A delivery robot's front panel slides back when it touches someone, and this bracket guides one end of it and holds the switch that notices. The datum is the steel plate it stands on, which has two M5 threads 20 mm apart, 19 mm behind the bracket's front face. A 7 mm pin on the panel passes through 22 mm above the plate; it slides 6 mm and needs about 2 mm of sideways freedom each way, but little vertical play. A limit switch with an M12 neck sits 44 mm above the plate, directly over the pin. At the end of travel the pin's 10 mm collar may press on the bracket with 200 N. Two per robot makes 2,000 a year.

The pin and the switch both need a wall square to the panel's travel, so this is a plain angle: laser-cut from 4 mm mild steel, bent once, tumbled and zinc plated. All holes are cut in the flat.

The pin runs in a level slot 11.5 by 7.3 mm. That leaves 2.25 mm each way for swing, warp and heat, and only 0.3 mm vertically. The collar, at 10 mm, is taller than the slot, so it lands on metal above and below. The switch hole is 12.3 mm, with 12 mm of wall left between it and the slot.

The wall is 36 mm wide and 57 mm high. With 200 N at the pin, 20 mm above the foot's middle, the bend sees 4,000/96 = 42 MPa, and the foot at its two holes at most 4,000/67 = 60 MPa. The 28 mm foot points to the rear, away from the panel, and has two 5.5 mm holes.

CAD program (CadQuery, mm):

```python
"""Guide bracket. Its slot carries one end of the panel, and leaves 2 each way for swing, warp and heat; the switch stands above it."""

import cadquery as cq

CLEAR = {3: 3.4, 4: 4.5, 5: 5.5, 6: 6.6, 8: 9}  # ISO 273 clearance holes
CASTER_H = 92
BRIDGE_T = 10
BRIDGE_TOP = CASTER_H + BRIDGE_T
GUIDE_Z = 124
SWITCH_Z = 146
GUIDE_T, GUIDE_W, GUIDE_HOLE, GUIDE_PITCH, GUIDE_D, GUIDE_SLOT = 4, 36, 19, 20, 7.3, 11.5


def angle(t, width, foot, height):
    """A bent angle: its wall's outer face is x = 0, its foot lies on z = 0 and points to -x; inside radius t."""
    return (
        cq.Workplane("XZ")
        .moveTo(-foot, 0)
        .lineTo(-2 * t, 0)
        .tangentArcPoint((0, 2 * t), relative=False)
        .lineTo(0, height)
        .lineTo(-t, height)
        .lineTo(-t, 2 * t)
        .tangentArcPoint((-2 * t, t), relative=False)
        .lineTo(-foot, t)
        .close()
        .extrude(width / 2, both=True)
        .edges("(|X and >Z) or (|Z and <X)")
        .fillet(3)
    )


foot_holes = (
    cq.Workplane("XY")
    .pushPoints([(-GUIDE_HOLE, -GUIDE_PITCH / 2), (-GUIDE_HOLE, GUIDE_PITCH / 2)])
    .circle(CLEAR[5] / 2)
    .extrude(GUIDE_T)
)
switch_hole = cq.Workplane("YZ").center(0, SWITCH_Z - BRIDGE_TOP).circle(12.3 / 2).extrude(-GUIDE_T)
guide_slot = cq.Workplane("YZ").center(0, GUIDE_Z - BRIDGE_TOP).slot2D(GUIDE_SLOT, GUIDE_D).extrude(-GUIDE_T)

result = (
    angle(GUIDE_T, GUIDE_W, GUIDE_HOLE + 9, SWITCH_Z - BRIDGE_TOP + 13)
    .cut(foot_holes)
    .cut(switch_hole)
    .cut(guide_slot)
)
```
